- Ties a fibre cable to a metal plug housing, so that no pull reaches the glass. Datum: rear face of the housing's slot; lengths run back.
- Housing: two halves that close on the cable's axis. Slot 1.7 long, 9.0 wide, 6.2 high. Round 4.5 mm openings lead out of it both ways, with small ribs 2.16 from the axis, above and below. The wall behind the slot is 0.8 thick.
- Cable: 3.0 jacket with a 0.35 wall, aramid yarn, and eight fibres as two stacked ribbons, 1.0 x 0.5 together. The fibres are to be potted.
- A ring will be crimped over yarn and jacket from outside.
- Load: 90 N pull, plus twist. It must also earth to the housing.
- Room: 15 behind the datum, 3.5 ahead.
- 0 to 70 °C; 100,000 a year.

Pull and twist both go through one flange: 7.8 x 5.6 mm and 1.4 mm thick, oblong so that it can't spin in its slot. The piece is die-cast zinc, plated with copper and nickel like a contact. The die parts along the axis, and a core pin forms the tapered bore.

Behind the flange a 4.4 mm spigot takes the yarn. Three grooves 0.15 mm deep let the crimp bite. At the weakest groove 7.4 mm² of metal remains, so 90 N gives 12 MPa. The housing's ribs overlap the 4.4 mm diameter by 0.04 mm each, which clamps and earths it.

The spigot steps down to a nipple, 2.5 mm across and 3.5 mm long, over which the jacket is pushed. Its 1.2 mm bore just passes the ribbons, whose diagonal is 1.12 mm, and holds the potting.

The part in CadQuery (millimetres):

```python
"""Cable anchor. Its flange takes the cable's pull and twist, its spigot the yarn and its nipple the jacket.

x runs forward along the cable's axis. The brief's datum, the slot's rear face, is at x = -64.45, 0.15 behind the flange.
"""

import cadquery as cq

FIT = 0.05
FLANGE_X, FLANGE_T, FLANGE_W, FLANGE_H = -64.3, 1.4, 7.8, 5.6  # anchor
SPIGOT_D, SPIGOT_L, COLLAR_L, SPIGOT_BORE, ANCHOR_MOUTH = 4.4, 6.5, 1.4, 2.5, 3.1
CONE_L, NIPPLE_D, NIPPLE_L, NIPPLE_BORE = 1, 2.5, 3.5, 1.2  # the jacket is pushed over the nipple
SPIGOT_END = FLANGE_X - SPIGOT_L
JACKET_X = SPIGOT_END - CONE_L
POTTING = [(JACKET_X - NIPPLE_L, NIPPLE_BORE / 2), (JACKET_X + CONE_L / 2, NIPPLE_BORE / 2 + FIT)]
ANCHOR_BORE = [*POTTING, (SPIGOT_END + CONE_L, SPIGOT_BORE / 2), (FLANGE_X + FLANGE_T + COLLAR_L, ANCHOR_MOUTH / 2)]
RING_X = -65.8
RING_L = RING_X - SPIGOT_END
BEADS, BEAD_PITCH, BEAD_R, BEAD_DEPTH = 3, 1.5, 0.6, 0.15  # the crimp ring's barrel presses the yarn into these grooves
BEAD_Y = SPIGOT_D / 2 - BEAD_DEPTH + BEAD_R

r, (tip, _), (front, _) = SPIGOT_D / 2, ANCHOR_BORE[0], ANCHOR_BORE[-1]

flange = (
    cq.Workplane("YZ", origin=(FLANGE_X, 0, 0))
    .rect(FLANGE_W, FLANGE_H)
    .extrude(FLANGE_T)
    .edges("|X")
    .fillet(0.6)
)
spigot = (
    cq.Workplane("XY")
    .polyline(
        [(front, 0), (front, r), (SPIGOT_END, r), (JACKET_X, NIPPLE_D / 2 + FIT), (tip, NIPPLE_D / 2), (tip, 0)]
    )
    .close()
    .revolve(360, (0, 0, 0), (1, 0, 0))
)
# Grooves bite the yarn under the ring
grooves = (
    cq.Workplane("XY", origin=(RING_X - RING_L / 2, BEAD_Y, 0))
    .rarray(BEAD_PITCH, 1, BEADS, 1)
    .circle(BEAD_R)
    .revolve(360, (0, -BEAD_Y, 0), (1, -BEAD_Y, 0))
)
bore = (
    cq.Workplane("XY")
    .polyline([(tip, 0), *ANCHOR_BORE, (front, 0)])
    .close()
    .revolve(360, (0, 0, 0), (1, 0, 0))
)
anchor = flange.union(spigot.cut(grooves)).cut(bore)

result = anchor
```
